Under the control panel of a robotic mower, a shallow plastic tray shuts in the display electronics from below. Design the seal between tray and panel; rain splash and damp must stay out for years.

The tray's flange is flat and 6 mm wide. Its middle line is a rectangle of 168 x 116 mm with 10 mm corner radii. Above it, on the same line, a kerb hangs from the panel; it tapers to 2.1 mm wide at its lower edge. Four small screws, two on each short side, pull the tray up until 2.0 mm remains between flange and kerb. Tray and kerb may sit up to 1 mm out of line with each other. The seal has to stay on the tray when a mechanic takes it off. Yearly need: 20,000.

Small screws in plastic can't squeeze solid rubber all the way round, so the seal is soft closed-cell EPDM sponge. At 3 mm thick it is pressed to 2 under the kerb, by a third, which takes up some unevenness of both mouldings.

It is 5 mm wide. That fits the 6 mm flange and leaves 1.4 mm on each side of the kerb's edge, more than the 1 mm by which the parts may be out of line.

The ring is cut whole on a steel-rule die, 173 x 121 mm outside. A strip laid round the flange would waste less sheet, but its butt joint is where water would get in. Adhesive holds the ring to the tray, so it comes away with it.

CAD program (build123d, mm):

```python
"""Tray seal. It lies on the tray's flange at z = 0; y counts rearward from the mower's drive axle, so the ring's middle is at y = 38."""

from build123d import *

TRAY_Y = 38
TRAY_SIZE = (168, 116)
TRAY_R = 10
TRAY_SEAL_W = 5
TRAY_SEAL_T = 3
CUT = Mode.SUBTRACT


def drafted(face, z0, z1, draft):
    """The face, laid at z0 and drawn to z1; it narrows on the way."""
    way = Vector(0, 0, z1 - z0)
    face = (face if face.normal_at().dot(way) > 0 else -face).moved(Location((0, 0, z0)))
    solid = Solid.extrude(face, way)
    return solid.draft([f for f in solid.faces() if abs(f.normal_at().Z) < 0.5], Plane((0, 0, z0), z_dir=way), draft) if draft else solid


def outline(points, r=0):
    wire = Wire.make_polygon([Vector(*p) for p in points])
    return Face(wire).fillet_2d(r, wire.vertices()) if r else Face(wire)


def oblong(w, l, r=0):
    return outline([(-w / 2, -l / 2), (w / 2, -l / 2), (w / 2, l / 2), (-w / 2, l / 2)], r)


def tray_plan(grow):
    """The middle line of the kerb round the panel's parts, grown all round"""
    return oblong(TRAY_SIZE[0] + 2 * grow, TRAY_SIZE[1] + 2 * grow, TRAY_R + grow).moved(Location((0, TRAY_Y)))


with BuildPart() as seal:
    add(drafted(tray_plan(TRAY_SEAL_W / 2), 0, TRAY_SEAL_T, 0))
    add(drafted(tray_plan(-TRAY_SEAL_W / 2), 0, TRAY_SEAL_T, 0), mode=CUT)

result = seal.part
```
